- Anchors the main spring of a breaker pole while latched; when released it falls 22.5° anticlockwise and opens the contacts.
- Datum: its pivot, latched; x to the back, y to the line end, z from the pole's middle.
- Pivot: a moulded peg, 3.6 mm.
- Spring: 0.9 mm wire hook at (−19.6, −11.1), up to 27 N, roughly towards +x.
- Latch: the back edge, at x 0, of a 4 × 3 mm window in a plate whose upper face is at y −33.65. Engagement 0.8 mm, load 7 N.
- Contact arm: to be struck at (−6.3, −5.5), z 3.9 to 5.4.
- Trip lever: to be struck at (−8.3, −28.1) at the end of the fall, z −1.2 to −3.8.
- Reset: handle lobes at z ±3.8 to ±6.35 swing at 15.4 mm radius about (−26.5, −10.7) and lift it.
- Greased, indoors; 600,000 a year.

Four jobs at different depths call for one flat lever with tabs. I blank it from 1.2 mm DC01 in a progressive die and bend three tabs from its edges: one 4 mm wide for the handle's lobe, reaching z 6.35; one 3 mm wide for the contact arm, to z 5.7; and one on the other side for the trip lever, to z −5. Each reaches at least as far out as the part that it meets.

The eye is 3.8 mm, which gives 0.2 mm of play on the peg. A 1.6 mm hole takes the spring's hook.

The tip ends at y −34.45, 0.8 mm below the latch plate's upper face, and its back edge stands at x 0 against the window. It tapers towards the front, so it can enter the 4 mm window.

Tip and tabs rub and strike, so the part is case-hardened to 55 HRC, 0.2 mm deep. The core stays tough.

The part in OpenSCAD (millimetres):

```openscad
// Cradle.

$fn = 96;

HUB_AT = [8.5, 60.5];
TRIPPED = 5;
LEVER_W = 12.7;
LOBE_AT = turned([15.4, 0], 20);  // lifts the cradle on reset
LOBE_R = 1.2;
ARM_T = 1.5;
ARM_Z = 3.9;
CRADLE_AT = [35, 71.2];
CRADLE_T = 1.2;
CRADLE_R = 0.8;
CRADLE_PIN = 3.6;
FALL = 22.5;
CRADLE_HOOK = [-19.6, -11.1];
HOOK_HOLE = 1.6;
CRADLE_NOSE = -22.2;
CRADLE_TIP = -34.45;
CRADLE_EYE = CRADLE_PIN + 0.2;
EYE_R = 3.4;
RESET_EDGE = seen_from(CRADLE_AT, FALL, turned(LOBE_AT, -TRIPPED, HUB_AT))[1] + LOBE_R - CRADLE_R;

// middle of the edge, heading, width, reach
RESET_TAB = [[-14.2, RESET_EDGE], 180, 4, LEVER_W / 2];
KICKER = [[-8.6, -3.3], 30, 3, ARM_Z + ARM_T + 0.3];
STRIKER = [[-18.6, -20.3], -33, 3, -5];

eps = 0.01;

// A point given from a pivot, after turning about that pivot.
function turned(point, angle, about = [0, 0]) =
    let (c = cos(angle), s = sin(angle))
    about + [c * point[0] - s * point[1], s * point[0] + c * point[1]];

// A point of the side view, in the frame of a piece that is turned about its pivot.
function seen_from(pivot, angle, point) = turned(point - pivot, -angle);

function unit(v) = v / norm(v);
function xy(corner) = [corner[0], corner[1]];

// The points of an arc that rounds corner p between its neighbours a and b.
function rounding(a, p, b, radius) =
    let (
        u = unit(a - p),
        v = unit(b - p),
        half = acos(u * v) / 2,
        w = unit(u + v),
        centre = p + w * radius / sin(half),
        middle = atan2(-w[1], -w[0]),
        swing = sign(cross(u, v)) * (90 - half),
        n = ceil($fn * (180 - 2 * half) / 360)
    )
    [for (k = [0:n])
        let (angle = middle + swing * (1 - 2 * k / n))
        centre + radius * [cos(angle), sin(angle)]];

// A face from corners [x, y], or [x, y, radius] where they are rounded.
module outline(corners) {
    n = len(corners);
    polygon([for (i = [0:n - 1])
        let (c = corners[i])
        each len(c) == 3
            ? rounding(xy(corners[(i + n - 1) % n]), xy(c), xy(corners[(i + 1) % n]), c[2])
            : [c]]);
}

// A square bend from a sheet's edge, and the flat beyond it (x along the edge, y off the edge).
module flange(width, thickness, radius, length, corner = 0.6) {
    top = radius + length;
    outer = radius + thickness;
    steps = ceil($fn / 4);
    intersection() {
        // the bent sheet, seen from the side
        rotate([90, 0, 90])
            linear_extrude(height = width + 2, center = true)
                polygon([
                    [-eps, -thickness],
                    for (k = [0:steps])
                        let (a = -90 + 90 * k / steps)
                        [outer * cos(a), radius + outer * sin(a)],
                    [outer, top + 1],
                    [radius, top + 1],
                    for (k = [0:steps])
                        let (a = -90 * k / steps)
                        [radius * cos(a), radius + radius * sin(a)],
                    [-eps, 0]
                ]);
        // the tab's width and rounded end
        rotate([90, 0, 0])
            linear_extrude(height = 2 * outer + 2, center = true)
                outline([
                    [-width / 2, -thickness - 1],
                    [width / 2, -thickness - 1],
                    [width / 2, top, corner],
                    [-width / 2, top, corner]
                ]);
    }
}

// The corners of the cradle's edge from which a tab is bent, with a short land on each side.
function tab_edge(tab) =
    [for (x = [-tab[2] / 2 - 1, tab[2] / 2 + 1])
        let (end = turned([x, 0], tab[1], tab[0]))
        [end[0], end[1], 0.6]];

module cradle_tab(middle, heading, width, reach) {
    translate(middle)
        rotate(heading + 180)
            rotate([0, reach > 0 ? 0 : 180, 0])
                translate([0, 0, CRADLE_T / 2])
                    flange(width, CRADLE_T, CRADLE_R, abs(reach) - CRADLE_T / 2 - CRADLE_R);
}

CRADLE_TABS = [RESET_TAB, KICKER, STRIKER];
CRADLE_WEB = [
    [EYE_R, -EYE_R, EYE_R - 0.05], [EYE_R, EYE_R, EYE_R - 0.05], [-2.5, EYE_R, 4], [-9.3, 1.2, 2],
    each tab_edge(RESET_TAB),
    [CRADLE_NOSE, -9.5, 3], [CRADLE_NOSE, -12.5, 3],
    each tab_edge(STRIKER),
    [-4.2, -31, 3], [-0.8, CRADLE_TIP], [0, CRADLE_TIP], [0, -28.5, 1.5], [-18.3, -16.6, 0.8], [-17, -12.5, 2],
    [-16.4, -6.8, 1], [-13.6, -6.7, 1],
    each tab_edge(KICKER),
    [-2.5, -EYE_R, 2]
];

// carries the spring's anchor; its tip is latched
module cradle() {
    linear_extrude(height = CRADLE_T, center = true)
        difference() {
            outline(CRADLE_WEB);
            circle(d = CRADLE_EYE);
            translate(CRADLE_HOOK)
                circle(d = HOOK_HOLE);
        }
    for (tab = CRADLE_TABS)
        cradle_tab(tab[0], tab[1], tab[2], tab[3]);
}

cradle();
```
